This cover holds a mower's panoramic camera, mirror and lamps under a clear dome, and hides the wiring. Datum: underside of the dome's flange, centre of its ellipse; heights upward, in mm.

- Lid 6 below. Both joints have 3 mm foam, to be left 2. Screws of 4.2 at (±95.2, ±56.9) and (±53.7, ±141).
- Dome inside: 314 × 184 at the foot, about 275 × 156 at height 69.
- Camera axis 33.5 ahead: board's top at 67, holes on a 21 square, 14 mm barrel up to 84.5.
- Two mirror arms: tenons 5 × 3.4 × 3, 22 from that axis, 45 degrees either side of straight back, shoulders at 84.5.
- Lamps 18 × 10 × 15 with 4.8 shanks, base at (±54, 92 ahead), height 45, facing 63 degrees outward.
- Front camera's lead enters ahead at 48.
- Satellite antenna beneath, top at 68: no metal above.
- 20,000 a year.

The antenna rules out metal and metallic paint, and the summer heat under a clear dome rules out soft plastics. I mould it in plain PC-ABS with a 2.2 mm wall.

The skin follows the dome 7 mm inside its outer face and is cut off by a gently crowned deck. Its flange is 2 mm thick. Eight bosses, 6 mm high, run from lid to dome, so each foam ring is left exactly 2 mm.

A flat pad, 46 mm square, ends level with the lens barrel and has a 14.4 mm hole for it. Four posts reach down to the camera board, which is screwed on from below. Two slots of 5.1 × 3.5 mm, right through the pad's 3 mm, take the mirror arms' tenons for gluing.

The lamps stand in recesses in the front quarters, with 4.9 mm holes for their shanks. I leave these recesses open at the top, and the front lead's opening too, so everything draws straight up and down without slides. A shallow groove runs down each side.

The model, in CadQuery:

```python
"""Sensor housing. The origin is on the ground under the mower's rear axle; +X is the mower's left, -Y is ahead. The brief's datum lies at (0, -256.5, 176)."""

import math
import cadquery as cq


def both(points):
    """Places on the left side and their mirror images."""
    return [(side * p[0], *p[1:]) for p in points for side in ((1, -1) if abs(p[0]) > 1e-6 else (1,))]


HOUSING_INSET = 7
HOUSING_WALL = 2.2
FLANGE = 11
DOME_ROWS = [(176, -416.5, -96.5, 95), (187, -413.5, -98, 93.7), (200, -410, -100.5, 92), (225, -403, -106, 87), (245, -397, -116, 81), (265, -388, -138, 72), (282, -376, -163, 61),
             (296, -359, -190, 49), (306, -341, -216, 36), (313, -320, -243, 22), (316, -300, -265, 10), (317, -287, -278, 2.5)]
DOME_SCREWS, DOME_SCREW_OUT = [-58, -20, 20, 58], 6.3  # angles round each side of the flange, and the distance from the wall
DECK = [(-410, 240), (-287, 258), (-100, 262)]  # crown of the sensor housing
HOUSING_SEAM_Y, HOUSING_SEAM_Z, HOUSING_SEAM = -305, 205, (1.2, 0.5)  # the groove down each of its sides
LENS_Y, LENS_PAD, LENS_PAD_Z = -290, 46, 260.5
LAMP_BAY = (49, -346)
LAMP_TURN = 27
LAMP_BAY_L = 68
LAMP_Z = 221
LAMP_D = 10
ARM_THICK = 3.4
ARM_FOOT = 25
FOAM_GAP = 2
ROOF_Z = 170


def lean(height, degrees):
    return abs(height) * math.tan(math.radians(degrees))


def level(z):
    return cq.Plane.XY(origin=(0, 0, z))


def tablet(width, length, radius, plane, at=(0, 0)):
    sketch = cq.Sketch().push([at]).rect(width, length).reset().vertices().fillet(radius)
    return cq.Workplane(plane).placeSketch(sketch)


def peg(points, d, root, tip, draft=1.0):
    """Bosses or holes at the points: d across at the height root, narrowing toward the height tip."""
    cone = cq.Solid.makeCone(
        d / 2, d / 2 - lean(tip - root, draft), abs(tip - root),
        cq.Vector(0, 0, root), cq.Vector(0, 0, 1 if tip > root else -1),
    )
    return cq.Workplane("XY").pushPoints(points).eachpoint(lambda loc: cone.moved(loc), True)


def rod(points, d, z0, z1):
    return cq.Workplane(level(z0)).pushPoints(points).circle(d / 2).extrude(z1 - z0)


def pilot(points, d, z0, z1):
    """A cored hole for a thread-forming screw: d across at half depth."""
    return peg(points, d + lean(z1 - z0, 0.6), z0, z1, 0.6)


DOME_Z, DOME_FRONT, DOME_REAR, DOME_HALF = DOME_ROWS[0]
DOME_Y, DOME_LONG = (DOME_FRONT + DOME_REAR) / 2, (DOME_REAR - DOME_FRONT) / 2
DOME_SCREW_AT = both([((DOME_HALF + DOME_SCREW_OUT) * math.cos(math.radians(a)), DOME_Y + (DOME_LONG + DOME_SCREW_OUT) * math.sin(math.radians(a))) for a in DOME_SCREWS])
HOUSING_Z = ROOF_Z + FOAM_GAP


def egg(inset, foot):
    """The dome's shape, sunk by inset and carried down to the height foot."""
    rings = []
    for k, (z, front, rear, half) in enumerate(DOME_ROWS):
        below, above = DOME_ROWS[max(k - 1, 0)], DOME_ROWS[min(k + 1, len(DOME_ROWS) - 1)]
        tilt = math.atan2(below[3] - above[3], above[0] - below[0])
        sink = inset * math.cos(tilt)
        height = z - inset * math.sin(tilt) if k else foot
        rings.append(cq.Wire.makeEllipse(
            (rear - front) / 2 - sink, half - sink,
            cq.Vector(0, (front + rear) / 2, height), cq.Vector(0, 0, 1), cq.Vector(0, 1, 0),
        ))
    return cq.Workplane(obj=cq.Solid.makeLoft(rings))


def dome_flange(z, inset):
    """The bolting ring of dome and housing"""
    return (
        cq.Workplane(level(z))
        .moveTo(0, DOME_Y).ellipse(DOME_LONG + FLANGE, DOME_HALF + FLANGE, rotation_angle=90)
        .moveTo(0, DOME_Y).ellipse(DOME_LONG - inset, DOME_HALF - inset, rotation_angle=90)
    )


def over_deck(sink):
    crown = [(y, z - sink) for y, z in DECK]
    return (
        cq.Workplane("YZ")
        .moveTo(*crown[0])
        .threePointArc(crown[1], crown[2])
        .lineTo(crown[2][0], 340)
        .lineTo(crown[0][0], 340)
        .close()
        .extrude(120, both=True)
    )


ARM_ANGLES = (45, 135)
LENS_SCREWS = both([(10.5, LENS_Y - 10.5), (10.5, LENS_Y + 10.5)])
LENS_BOARD_Z = 243
LAMP_BAYS = [cq.Location((side * LAMP_BAY[0], LAMP_BAY[1], LAMP_Z), (0, 0, side * (90 - LAMP_TURN))) for side in (1, -1)]  # -y looks outward
LAMP_AT = [bay * cq.Location((0, -LAMP_D / 2 - 0.5, 0)) for bay in LAMP_BAYS]


def lamp_bays(grow):
    """Open at the top, so that cavity and core both draw"""
    left, right = [
        tablet(LAMP_BAY_L + 2 * grow, 40 + 2 * grow, 3 + grow, cq.Plane(bay * cq.Location((0, 0, -grow))), (0, -20)).extrude(45, taper=-1)
        for bay in LAMP_BAYS
    ]
    return left.union(right)


outer, inner = egg(HOUSING_INSET, HOUSING_Z + 1), egg(HOUSING_INSET + HOUSING_WALL, HOUSING_Z - 1)
room = inner.cut(over_deck(HOUSING_WALL)).cut(lamp_bays(HOUSING_WALL))
seam = (
    cq.Workplane("XY", origin=(0, HOUSING_SEAM_Y, HOUSING_SEAM_Z))
    .box(2 * DOME_HALF, HOUSING_SEAM[0], 60, centered=(True, True, False))
    .cut(egg(HOUSING_INSET + HOUSING_SEAM[1], HOUSING_Z + 1))
)

housing = (
    outer.cut(over_deck(0))
    .cut(lamp_bays(0))
    .cut(seam)
    .union(dome_flange(HOUSING_Z, 12).extrude(DOME_Z - FOAM_GAP - HOUSING_Z))
    # stops for the two gaskets
    .union(rod(DOME_SCREW_AT, 8.4, ROOF_Z, DOME_Z))
    .cut(rod(DOME_SCREW_AT, 4.6, ROOF_Z, DOME_Z))
    .union(tablet(LENS_PAD, LENS_PAD, 3, level(LENS_PAD_Z - 8), (0, LENS_Y)).extrude(8, taper=2))
    .cut(room)
    .cut(tablet(LENS_PAD - 6, LENS_PAD - 6, 2, level(LENS_PAD_Z - 9), (0, LENS_Y)).extrude(6, taper=2))
    .union(peg(LENS_SCREWS, 5.4, LENS_PAD_Z - 2, LENS_BOARD_Z))
    .cut(pilot(LENS_SCREWS, 1.75, LENS_BOARD_Z, LENS_BOARD_Z + 7))
    .cut(rod([(0, LENS_Y)], 14.4, LENS_PAD_Z - 4, LENS_PAD_Z))
    .cut(rod([(0, LENS_Y)], 26, LENS_PAD_Z - 1, LENS_PAD_Z))
)
for angle in ARM_ANGLES:
    housing = housing.cut(
        cq.Workplane("XY")
        .box(5.1, ARM_THICK + 0.1, 6.2)
        .translate((ARM_FOOT - 3, 0, LENS_PAD_Z))
        .rotate((0, 0, 0), (0, 0, 1), angle)
        .translate((0, LENS_Y, 0))
    )
housing = housing.cut(rod(LAMP_AT, 4.9, 0, -HOUSING_WALL))
housing = housing.cut(tablet(24, 12, 3, level(205), (0, -398)).extrude(50, taper=-1))  # way for the front camera's lead

result = housing
```
